Behind the piston of a small air cylinder, one part clamps the piston to its rod, carries the switch magnet and takes the return blow. Datum: the piston's underside, distances downward.

- Rod stub 7.46 mm, ending at 1.8 mm, with an M5 thread for a 10 mm long button-head screw; head 9.5 x 2.75 mm, tightened to 2 N m.
- Ring magnet 20 x 14 x 2.5 mm. The piston's skirt around it has a 20.4 mm bore and ends at 2.5 mm.
- Guide ring 25 x 23 x 2.5 mm on the skirt, to be kept from sliding off.
- Buffer ring 17 mm across and 2.25 mm thick; its bore widens from 12.0 mm to 12.7 mm over 1.5 mm. It gives 0.6 mm under a blow of 1.8 kN; no metal may meet before that.
- With the rod in, the end cap's floor is at 7.15 mm, inside a 21 mm recess whose rim is at 4.15 mm.
- Bore 25 mm; five million blows.
- 6,000 a year.

The buffer's blow sizes this part. Spread over the buffer's 114 mm², 1.8 kN is 15.8 MPa. A plain 0.8 mm flange would overhang the hub by 1.55 mm and bend with 178 MPa, too much for 6061-T6 over five million blows. A backing 20 mm across and 1.5 mm thick makes the metal 2.3 mm thick and brings that to 22 MPa.

The 13.9 mm hub is 2.6 mm long and presses on the piston. The flange, 24.4 mm across, begins at 2.6 mm, so magnet and guide ring are trapped with 0.1 mm of play and carry no clamping force.

A 7.5 mm pilot, 2 mm deep, centres the part on the stub. The screw's head lies in a 10 mm seat, 0.25 mm below the end. A dovetail hub 1.5 mm high keeps the buffer on, and metal meets only after 0.75 mm. It is turned from bar, with pilot, magnet seat and flange in one chucking.

CAD program (FreeCAD, mm):

```python
"""Magnet carrier. Its hub clamps the piston to the rod, its backing takes the buffer's blow, and its flange keeps magnet and guide ring in place.

z = 0 is the flange's lower face and +z points up to the piston, whose underside lies at z = 3.4.
"""

import FreeCAD as App
import Part
from FreeCAD import Vector

LEAD_IN = 0.3
BACKING_D, BACKING_HEIGHT = 20.0, 1.5  # solid metal of the magnet carrier behind the buffer
PISTON_D = 24.4
MAGNET_BORE = 14.0
CARRIER_LENGTH, CARRIER_FLANGE, CARRIER_HUB_D = 3.4, 0.8, MAGNET_BORE - 0.1
BARB_D, BARB_ROOT_D, BARB_HEIGHT = 12.7, 12.0, 1.5  # dovetail hub that keeps the buffer
PISTON_BORE = 7.5
PILOT_DEPTH, HEAD_SEAT_D, CARRIER_HOLE_D = 2.0, 10.0, 5.3


def half_section(points):
    """Half section of a round piece from (diameter, z) corners."""
    corners = [Vector(d / 2, 0, z) for d, z in points]
    return Part.Face(Part.makePolygon(corners + corners[:1]))


pilot, foot = CARRIER_LENGTH - PILOT_DEPTH, -BACKING_HEIGHT - BARB_HEIGHT
section = [
    (HEAD_SEAT_D, foot), (BARB_D, foot), (BARB_ROOT_D, -BACKING_HEIGHT), (BACKING_D - 2 * LEAD_IN, -BACKING_HEIGHT),
    (BACKING_D, LEAD_IN - BACKING_HEIGHT), (BACKING_D, 0), (PISTON_D - 2 * LEAD_IN, 0), (PISTON_D, LEAD_IN),
    (PISTON_D, CARRIER_FLANGE), (CARRIER_HUB_D, CARRIER_FLANGE), (CARRIER_HUB_D, CARRIER_LENGTH - LEAD_IN),
    (CARRIER_HUB_D - 2 * LEAD_IN, CARRIER_LENGTH), (PISTON_BORE + 2 * LEAD_IN, CARRIER_LENGTH), (PISTON_BORE, CARRIER_LENGTH - LEAD_IN),
    (PISTON_BORE, pilot), (CARRIER_HOLE_D, pilot), (CARRIER_HOLE_D, 0), (HEAD_SEAT_D, 0),
]
carrier = half_section(section).revolve(Vector(0, 0, 0), Vector(0, 0, 1), 360)

result = carrier
Part.show(result)
```
